Serological pipettes are pushed by hand into the nose of a pipette controller. This part grips them, keeps them straight and seals them to a disc filter. Depths run inward from the nose cone's open end.

- Pipettes have mouth ends of 4.8, 6 to 7 or 8.0 mm. The heaviest weighs 200 g full.
- Cone: a 12 mm mouth, 1.8 mm long, then a ledge and a bore that widens evenly from 14.55 mm to 17.25 mm at 33.6 deep, and further beyond.
- Filter: its face lies 39.5 deep. A Luer spigot points toward the mouth, 8 mm long, 4.44 mm across at the face and 3.96 at the tip.
- Screwing on the cone presses everything to these positions.
- Airtight at 20 kPa, sucking or blowing.
- Users remove it from the unscrewed cone without tools.
- Overdrawn samples can wet it, so it must survive steam at 121 °C for 20 minutes.
- 10,000 a year.

Three sizes of pipette must fit one hole, so the bore gets narrower in long, slightly tapered steps. An 8.0 mm end sits where it goes from 7.9 to 7.2 mm over 11.5 mm. An end of 6 to 7 mm goes on to where it narrows from 6.2 to 5.8 mm over 5 mm. A 4.8 mm end goes deeper, to where it narrows from 4.7 to 4.2 mm over 8 mm. The length of these steps keeps the pipette straight. The grip must carry 0.2 x 9.8 = 2 N of weight and, when blowing, 0.02 N/mm² x 50 mm² = 1 N of air pressure on an 8.0 mm end. That makes 3 N, which is to be tested. Moulded silicone stretches this far and stands the steam.

The body is 12.6 mm across, with room round it to swell when a pipette goes in. Four ribs, 0.1 mm larger in radius than the cone's bore, centre it.

At the filter the bore is 0.5 mm smaller than the spigot, and the part is 0.25 mm too long, so the cone presses it against the filter's face.

A flange rests on the cone's ledge, and the end lies flush in the mouth, where a fingertip pushes it inward. The cone's bore grows 0.042 mm in radius per millimetre, so the ribs come free after about 0.1 / 0.042 = 2.4 mm.

CAD program (build123d, mm):

```python
"""Adapter. Its end fills the cone's mouth, where a fingertip pushes it out.

Z points inward along the axis; the cone's open end, depth 0, is at z = -51.5.
"""

from build123d import *

PLAY = 0.1
TAPER_END = (10.4, -18.5)
CONE_END = (9, -51.5)
CONE_WALL = 1.8
MOUTH_D = 12
FILTER_TOP = -8
FILTER_T = 4
LUER_D, LUER_L, LUER_TAPER = 3.96, 8, 0.06  # male Luer slip, ISO 80369-7
GRIPS = [(9.3, 0), (7.9, 2.5), (7.2, 14), (6.2, 15.5), (5.8, 20.5), (4.7, 22), (4.2, 30)]
ADAPTER_D, ADAPTER_RIBS, RIB_GRIP = 12.6, (-21, -28, -35, -42), 0.1
FILTER_BOTTOM, ADAPTER_END = FILTER_TOP - FILTER_T, CONE_END[1] + CONE_WALL


def turned(*profile):
    """A solid about Z through (radius, z) points."""
    with BuildPart() as part:
        with BuildSketch(Plane.XZ):
            Polygon(*profile, align=None)
        revolve(axis=Axis.Z)
    return part.part


def luer_radius(from_tip):
    return (LUER_D + LUER_TAPER * from_tip) / 2


def cone_bore(z):
    """The radius inside the cone's sleeve."""
    (r0, z0), (r1, z1) = TAPER_END, CONE_END
    return r0 + (r1 - r0) * (z - z0) / (z1 - z0) - CONE_WALL


outer, grip, end = ADAPTER_D / 2, 0.25, MOUTH_D / 2 - PLAY
ribs = [point for z in ADAPTER_RIBS for point in ((outer, z + 1.4), (cone_bore(z) + RIB_GRIP, z + 0.5), (cone_bore(z) + RIB_GRIP, z - 0.5), (outer, z - 1.4))]

result = turned((luer_radius(LUER_L) - grip, FILTER_BOTTOM + grip), (outer, FILTER_BOTTOM + grip), *ribs, (outer, ADAPTER_END + 3), (cone_bore(ADAPTER_END), ADAPTER_END + 2),
              (cone_bore(ADAPTER_END), ADAPTER_END), (end, ADAPTER_END), (end, CONE_END[1]), *[(d / 2, CONE_END[1] + depth) for d, depth in GRIPS],
              (luer_radius(0) - grip, FILTER_BOTTOM - LUER_L))
```
